Three plates anchor a six-legged motion platform to a concrete hall floor; 36 are needed a year. Datum: plate centre, y pointing away from the machine's middle.

- Two leg joints sit above (±250, −86), on welded steel wedges 250 wide. The wedges stand behind the joints: each covers 250 x 246 of the plate, centred at (±178, 37), with its length at 47° to x, closing towards the centre line as y grows. Each leg pushes or pulls 21 kN at 47° to 62° above the floor, and 120 kN in a rare end-stop impact.
- An air cylinder's foot block: M12 at (±63, −310) and (±63, −146), 10 mm dowels at (±30, −183). It pushes with 31 kN.
- Two channel ties, each on six M12: two rows 72 apart, pitch 80, centred at (±332, 203). The rows run at 60° to x, closing towards the centre line as y grows.
- M24 floor anchors. Those at (±375, 125) and (±292, 266) also pass through the ties.
- Dry indoor hall.

The plate has to spread two leg joints and a cylinder foot over the floor, take the wedges' welds, and give the foot and the ties their threads. A square of 845 holds every pattern with room for the wedges' welds. It is flame cut from 30 mm S235, which welds readily.

The 30 mm thickness gives the M12 screws far more thread than they need, so no nuts are wanted under a plate that lies on concrete. The worst lift comes with both legs at an end stop: 2 x 120 x 0.88 = 211 kN. Seventeen 26 mm holes take M24 anchors, which share the lift at about 12 kN each on average. Twelve of them stand on a 250 grid round the edge, and the others fill in between. M24 anchors commonly need about 120 between them, and the closest here are 137 apart. Two more at (±378, −255) would stand only 87 from those at (±292, −266), so there are none.

The holes are drilled in a jig, because ties and block have to meet the same pattern on every plate. Threads are cut and dowel holes reamed after the wedges are welded on, so heat can't spoil them.

CAD program (CadQuery, mm):

```python
"""Floor plate."""

import math
import cadquery as cq

BASE_SIDE = 3500
BASE_R = BASE_SIDE / math.sqrt(3)
SUPPORT_FOOT_Y = 1778
PLATE, PLATE_T = 845, 30
ANCHOR_D, ANCHOR_PITCH = 26, 250  # for M24 anchors
TIE_ANCHORS = ((1.5 * ANCHOR_PITCH, 0.5 * ANCHOR_PITCH), (292, 266))  # these two pass through a tie as well
LOOSE_ANCHORS = ((0, 285), (292, -266), (-292, -266))  # M24 anchors need about 120 between them
TIE_R = 1400
TIE_BOLT_X, TIE_BOLT_Y = (1680, 1760, 1840), 36
EAR_IN = 49
EAR_T = 28
BLOCK_MID = EAR_IN + EAR_T / 2
FLOOR_EAR = (45, 75)
CLEVIS_BOLT = 22
CLEVIS_DOWELS = ((30, 60), (-30, 60))  # under the foot block, measured from its pivot
DOWEL_D = 10


def tie_to_plate(side, along, across):
    """A point of the tie that leaves a floor plate on this side, in the plate's coordinates."""
    x, y = -along, TIE_R + across
    c, s = math.cos(math.radians(-60)), math.sin(math.radians(-60))
    return side * (x * c - y * s), x * s + y * c - BASE_R


def clevis_bolts(spread, ear):
    """In turn round the foot."""
    return [(s * (BLOCK_MID + spread), y) for s in SIDES for y in (-ear[0] - CLEVIS_BOLT, ear[1] + CLEVIS_BOLT)[::s]]


SIDES = (1, -1)
ANCHOR_GRID = [ANCHOR_PITCH * (k - 1.5) for k in range(4)]
ANCHORS = [*[(x, y) for x in ANCHOR_GRID for y in ANCHOR_GRID if max(abs(x), abs(y)) > ANCHOR_PITCH],
           *[(s * TIE_ANCHORS[1][0], TIE_ANCHORS[1][1]) for s in SIDES], *LOOSE_ANCHORS]
TIE_BOLTS = [(s * x, t * TIE_BOLT_Y) for s in SIDES for x in TIE_BOLT_X for t in SIDES]
FLOOR_BOLTS = clevis_bolts(0, FLOOR_EAR)
PLATE_TAPS = [*[tie_to_plate(s, x, y) for s in SIDES for x, y in TIE_BOLTS if x > 0], *[(x, y + SUPPORT_FOOT_Y - BASE_R) for x, y in FLOOR_BOLTS]]
PLATE_DOWELS = [(x, y + SUPPORT_FOOT_Y - BASE_R) for x, y in CLEVIS_DOWELS]

plate = (
    cq.Workplane("XY")
    .box(PLATE, PLATE, PLATE_T, centered=(True, True, False))
    .faces(">Z")
    .workplane(origin=(0, 0, PLATE_T))
    .pushPoints(ANCHORS)
    .hole(ANCHOR_D)
    .pushPoints(PLATE_TAPS)
    .hole(12)
    .pushPoints(PLATE_DOWELS)
    .hole(DOWEL_D)
)

result = plate
```
